Inside the robot's base, the cable bundle needs a fixed point where its moving length begins. From there it loops up through the turning first axis.

The support mounts on the inner face of the connector panel, which has two Ø5.5 holes, one 16 mm above the other. The bundle is 23 mm across. It should be held by a cable tie 120 mm in from the panel, with its centre level with the lower hole to within a millimetre or so. Wires move against their neighbours here, so nothing sharp, please. I'd allow 20 N of pull at the tie, up or down. The room is closed but may be damp. We need 1,500 a year.

A bent strip does this in one piece: a 40 mm foot on the panel and a 125 mm leg reaching inwards. It is laser cut from DC01 sheet, 20 mm wide, and bent once.

The 20 N at the tie set the thickness. With 3 mm, the weakest section, at the foot's nearer screw hole, sees 20 × 120 / (14.5 × 3² / 6) = 110 MPa; with 2 mm it would be 250, above the 140 MPa that DC01 is sure to bear. The tip then gives about 1.5 mm: 1.2 from the leg's own bending, the rest from the foot between the leg and the nearer screw.

The leg's upper face lies 11 mm below the lower hole, so a 23 mm bundle resting on it is centred at the height asked for. A notch 5 mm long and 1.5 deep in each edge, 5.5 mm from the tip, keeps the tie from sliding off. The strip is tumbled to round its edges, then zinc plated against the damp.

The part in OpenSCAD (millimetres):

```openscad
// Base cable post. The panel's inner face is z = 0; in the robot Z points inwards from it, and -X is up.

$fn = 96;
eps = 0.01;

clear = 5.5;  // clearance hole for an M5 screw
post_holes = [14, 30];

// A bent strip: its foot lies along -x on z = 0, its leg rises at x = 0.
t = 3;
width = 20;
foot = 40;
leg = 125;

// a notch in each edge keeps the tie on its strip: from the tip, wide, deep
tie_back = 5.5;
tie_w = 5;
tie_notch = 1.5;

function arc(centre, r, from, to, steps = $fn / 4) =
    [for (k = [0 : steps])
        let (a = from + (to - from) * k / steps)
        centre + r * [cos(a), sin(a)]];

module section() {
    bend = [-2 * t, 2 * t];
    polygon(concat(
        [[-foot, 0]],
        arc(bend, 2 * t, -90, 0),
        [[0, leg], [-t, leg]],
        arc(bend, t, 0, -90),
        [[-foot, t]]
    ));
}

difference() {
    rotate([90, 0, 0])
        linear_extrude(height = width, center = true)
            section();

    // screws
    for (x = post_holes)
        translate([-x, 0, -eps])
            cylinder(d = clear, h = t + 2 * eps);

    for (side = [-1, 1])
        translate([0, side * width / 2, leg - tie_back])
            cube([3 * t, 2 * tie_notch, tie_w], center = true);
}
```
